- Front plate of an operator's panel on a swinging arm; it holds a touch screen and four controls.
- Datum: the middle of the case front; x across, z up, depth inward.
- Case opening: 480 x 455 mm, between tubes with screw holes in their inner walls at depth 20, z = ±150.
- Touch screen: 424 x 335 mm frame, 4.3 kg, centred at z = 31. Its body is 380 x 291 mm; four M4 threads lie at ±202 and ±120 from its centre.
- Controls: standard 22 mm fittings; the largest, the main switch, has a 76 mm square plate, the others are up to 44 mm wide and 52 mm high.
- It carries mains fittings, so it needs an M5 earth point inside.
- 60 a year.

The arm carries this plate at its far end, so I choose 2 mm aluminium and get stiffness from folds. Flanges along both upright edges reach 28 mm back. They stiffen the 48 mm strips left beside the screen's cut-out, and their 4.5 mm holes meet the tubes' screw places, so no screw shows in front.

The face sits 3 mm behind the case's edge. It is 454.4 mm high, with 0.3 mm of play at top and bottom. Across, it is 479.4 mm over the flanges, measured bare, and the folds may not exceed that. The coating adds about 0.1 mm a side, so a plate folded to the full 480 mm would be 0.2 mm too wide. This one keeps 0.2 mm of play a side once it is coated, and its screws draw the flanges to the tubes.

The cut-out is 384 x 295 mm, 2 mm clear of the screen's body all round. The controls share one row at z = -186 in 22.4 mm holes, 80 mm apart, which leaves room for the main switch's plate. The earth stud's hole is in the left flange, masked when the plate is coated.

The part in FreeCAD (millimetres):

```python
"""Case face. y runs inward from the middle of the case's depth, so the case front lies at y = -70."""

import FreeCAD as App
import Part
from FreeCAD import Vector

SHEET = 2
EARTH_STUD = 5
FACE_EARTH_Z = -100
PANEL_HOLE = 22.4
CASE_W = 590
CASE_H = 565
CASE_D = 140
PROFILE = 55
FACE_BACK = 3
FACE_FLANGE = 28
FACE_PLAY = 0.3  # all round, before coating
FACE_SCREW_Z = 150
HMI_Z = 31
HMI_CUTOUT = (384, 295)
HMI_SCREWS = (202, 120)
BUTTON_Z, BUTTON_XS = -186, (-118, -38, 42, 122)
CLEAR = {3: 3.4, 4: 4.5, 5: 5.5, 6: 6.6, 8: 9, 10: 11, 12: 13.5, 16: 17.5}
X = Vector(1, 0, 0)
Y = Vector(0, 1, 0)
SIDES = (-1, 1)


def drill(shape, d, depth, way, *points):
    """Round holes that start at the points and run along way."""
    return shape.cut([Part.makeCylinder(d / 2, depth, Vector(*p), way) for p in points])


def bent_block(w, front, back, h, radius):
    """Block centred on x and z, with its two upright front edges rounded."""
    block = Part.makeBox(w, back - front, h, Vector(-w / 2, front, -h / 2))
    edges = [e for e in block.Edges
             if abs(e.CenterOfMass.y - front) < 1e-4 and abs(e.CenterOfMass.z) < 1e-4]
    return block.makeFillet(radius, edges)


OPENING_W, OPENING_H = CASE_W - 2 * PROFILE, CASE_H - 2 * PROFILE
FACE_W = OPENING_W - 2 * FACE_PLAY  # over the bare flanges, at most
FACE_H = OPENING_H - 2 * FACE_PLAY
FACE_Y = FACE_BACK - CASE_D / 2
FACE_SCREW_Y = FACE_BACK + 17 - CASE_D / 2

# Sheet bent at an inside radius of 1.5 t
outside = bent_block(FACE_W, FACE_Y, FACE_Y + FACE_FLANGE, FACE_H, 2.5 * SHEET)
inside = bent_block(FACE_W - 2 * SHEET, FACE_Y + SHEET, FACE_Y + FACE_FLANGE, FACE_H, 1.5 * SHEET)
face = outside.cut(inside)

w, h = HMI_CUTOUT
cutout = Part.makeBox(w, CASE_D, h, Vector(-w / 2, -CASE_D, HMI_Z - h / 2))
corners = [e for e in cutout.Edges if abs(e.CenterOfMass.y + CASE_D / 2) < 1e-4]
face = face.cut(cutout.makeFillet(2, corners))

face = drill(face, CLEAR[4], SHEET, Y, *[(s * HMI_SCREWS[0], FACE_Y, HMI_Z + t * HMI_SCREWS[1]) for s in SIDES for t in SIDES])
face = drill(face, PANEL_HOLE, SHEET, Y, *[(x, FACE_Y, BUTTON_Z) for x in BUTTON_XS])
face = drill(face, CLEAR[4], OPENING_W, X, *[(-OPENING_W / 2, FACE_SCREW_Y, s * FACE_SCREW_Z) for s in SIDES])
face = drill(face, EARTH_STUD, SHEET, X, (-FACE_W / 2, FACE_SCREW_Y, FACE_EARTH_Z))

result = face
Part.show(result)
```
